This is the first segment of a robot's finger. It bends 85° toward the palm and pulls the fingertip along through a link. Datum: the knuckle's axis; x to the back of the hand, z toward the wrist, finger straight.

- Knuckle: 3 mm axle, between two cheeks 12.5 mm apart and 10 mm in radius.
- Servo: a 4 mm rod on a 2 mm pin at (7.0, 6.4), with up to 150 N.
- Link: 1.5 mm thick. It runs inside the segment, from a fixed 2 mm pin at (-5.2, 4.7) that spans the cheeks.
- Fingertip: 46 mm below the knuckle, on a 3 mm axle held in this part; its tongue is 9.6 mm wide.
- Grip: a rubber pad, 16 × 10 × 2 mm, on the palm side.
- The fingers stand 20 mm apart.
- 320 a year.

Inner slots, a curved opening and a rounded outside would need many set-ups on a mill. Sintered in PA12 they come in one piece, and only the pivots are reamed.

The segment is 17 mm wide, which leaves 3 mm to the next finger. Its root narrows to 12 mm to turn between the cheeks. A 4.6 mm slot down the middle takes both the link and the servo's rod. The fixed pin crosses the root, so a curved opening at 7 mm radius lets the part swing past it, with 2° to spare at each end.

The servo's pin bears on 7.4 mm of nylon: 150 / (2 × 7.4) = 10 MPa, which PA12 can take.

At the lower end, two 3.45 mm cheeks hold the fingertip's axle. The palm side is cut away there, so that the tip can curl. A shallow seat locates the pad, which stands about 1 mm proud.

The model, in build123d:

```python
"""Finger phalanx."""

import math
from build123d import *

def polar(r, angle):
    return r * math.cos(math.radians(angle)), r * math.sin(math.radians(angle))


FINGER_W = 17
PHALANX = 46
KNUCKLE_R, FINGER_HUB, TONGUE_W, FINGER_SLOT, FINGER_PLAY = 10.5, 6, 9.6, 4.6, 0.25
LINK_R = 7
LINK_ANGLES = (138, 42)
AXLE_D = 3
LINK_PIN_D = 2
PIVOT_PLAY = 0.03
FINGER_FLEX = 85
FINGER_CRANK = 9.5
ROOT_W = 12
CLEVIS_R = 10
FINGER_PAD = (16, 10)
PAD_SEATS = {"phalanx": ((-8.7, -24), 0), "tip": ((-5.3, -24), 20), "palm": ((-22, -95), 8)}  # (x, z) of the seat's middle, and its lean
AXES = {"x": Vector(1, 0, 0), "y": Vector(0, 1, 0), "z": Vector(0, 0, 1)}
ORIGIN = [(0, 0)]


def point(axis, place, at):
    u, v = place
    return Vector({"x": (at, u, v), "y": (u, at, v), "z": (u, v, at)}[axis])


def discs(d, places=ORIGIN):
    with BuildSketch() as sketch:
        with Locations(*places):
            Circle(d / 2)
    return sketch.sketch


def outline(places):
    """A polygon; a third number rounds that corner."""
    area = sum(a[0] * b[1] - a[1] * b[0] for a, b in zip(places, [*places[1:], places[0]]))
    with BuildSketch() as sketch:
        Polygon(*[p[:2] for p in (places if area > 0 else places[::-1])], align=None)
        for u, v, r in (p for p in places if len(p) > 2 and p[2]):
            fillet(sketch.vertices().sort_by_distance((u, v, 0))[0], r)
    return sketch.sketch


def rect(u0, u1, v0, v1, r=0):
    return outline([(u0, v0, r), (u1, v0, r), (u1, v1, r), (u0, v1, r)])


def centred(width, height, r=0, about=(0, 0)):
    return rect(about[0] - width / 2, about[0] + width / 2, about[1] - height / 2, about[1] + height / 2, r)


def belt(*circles):
    """The outline round circles (u, v, radius), listed anticlockwise."""
    spans = []
    for (u0, v0, r0), (u1, v1, r1) in zip(circles, [*circles[1:], circles[0]]):
        spans.append(math.degrees(math.atan2(v1 - v0, u1 - u0) - math.acos((r0 - r1) / math.hypot(u1 - u0, v1 - v0))))
    on = lambda circle, angle: Vector(circle[:2]) + Vector(polar(circle[2], angle))
    with BuildSketch() as sketch:
        with BuildLine():
            for k, circle in enumerate(circles):
                start, end = spans[k - 1], spans[k]
                ThreePointArc(on(circle, start), on(circle, start + (end - start) % 360 / 2), on(circle, end))
                Line(on(circle, end), on(circles[(k + 1) % len(circles)], end))
        make_face()
    return sketch.sketch


def pad(sketch, axis, a, b, mode=Mode.ADD):
    """Extrudes the sketch along the axis from a to b."""
    plane = {"x": Plane.YZ.offset(a), "y": Plane.XZ.offset(-a), "z": Plane.XY.offset(a)}[axis]
    return extrude(plane * sketch, abs(b - a), dir=AXES[axis] * math.copysign(1, b - a), mode=mode)


def pocket(sketch, axis, a, b):
    pad(sketch, axis, a, b, Mode.SUBTRACT)


def trim(sketch, axis, a=-2000, b=2000):
    """Keeps what lies inside the sketch, seen along the axis."""
    pad(sketch, axis, a, b, Mode.INTERSECT)


FINGER_PIN = polar(FINGER_CRANK, FINGER_FLEX / 2)


def pad_frame(kind, y=0):
    """z looks out of a rubber pad's seat, and x runs along the finger."""
    place, lean = PAD_SEATS[kind]
    return Plane(point("y", place, y), x_dir=point("y", polar(1, 90 + lean), 0), z_dir=point("y", polar(1, 180 + lean), 0))


def pad_seat(kind, size, y=0):
    extrude(pad_frame(kind, y) * centred(size[0] + 0.4, size[1] + 0.4, 3.2), 10, mode=Mode.SUBTRACT)


def phalanx(crank_pin, flex):
    """Its root turns between two cheeks, with an ear for the servo's rod; the link's anchor pin passes through a curved slot."""
    joint, half, r = (0, -PHALANX), FINGER_W / 2, KNUCKLE_R - 1
    pad(discs(2 * KNUCKLE_R) + outline([(KNUCKLE_R - 0.1, 0), (r, 0.5 - PHALANX), joint, (-r, r - PHALANX), (0.1 - KNUCKLE_R, 0)]) + discs(2 * FINGER_HUB, [joint]), "y", -half, half)
    trim(centred(2 * KNUCKLE_R + 0.2, FINGER_W, 3.5), "z")
    for side in (1, -1):
        pocket(discs(2 * CLEVIS_R + 1.4) + rect(-15, 15, -7, 15), "y", side * ROOT_W / 2, side * half)
    pad(belt((0, 0, 5), (*crank_pin, 3.2)), "y", -ROOT_W / 2, ROOT_W / 2)
    pocket(discs(2 * KNUCKLE_R + 2) + belt((0, 0, 6), (*crank_pin, 5)) + rect(-6.5, 8, -PHALANX, 0), "y", -FINGER_SLOT / 2, FINGER_SLOT / 2)
    pocket(discs(2 * r + 1.6, [joint]), "y", -TONGUE_W / 2 - FINGER_PLAY, TONGUE_W / 2 + FINGER_PLAY)
    with BuildSketch(mode=Mode.PRIVATE) as arc:
        SlotArc(Edge.make_circle(LINK_R, start_angle=LINK_ANGLES[0] - 2, end_angle=LINK_ANGLES[0] + flex + 2), LINK_PIN_D + 0.6)
    pocket(arc.sketch + discs(LINK_PIN_D + PIVOT_PLAY, [crank_pin]) + discs(AXLE_D + PIVOT_PLAY) + discs(AXLE_D, [joint]), "y", -half, half)
    pad_seat("phalanx", FINGER_PAD)


with BuildPart() as part:
    phalanx(FINGER_PIN, FINGER_FLEX)

result = part.part
```
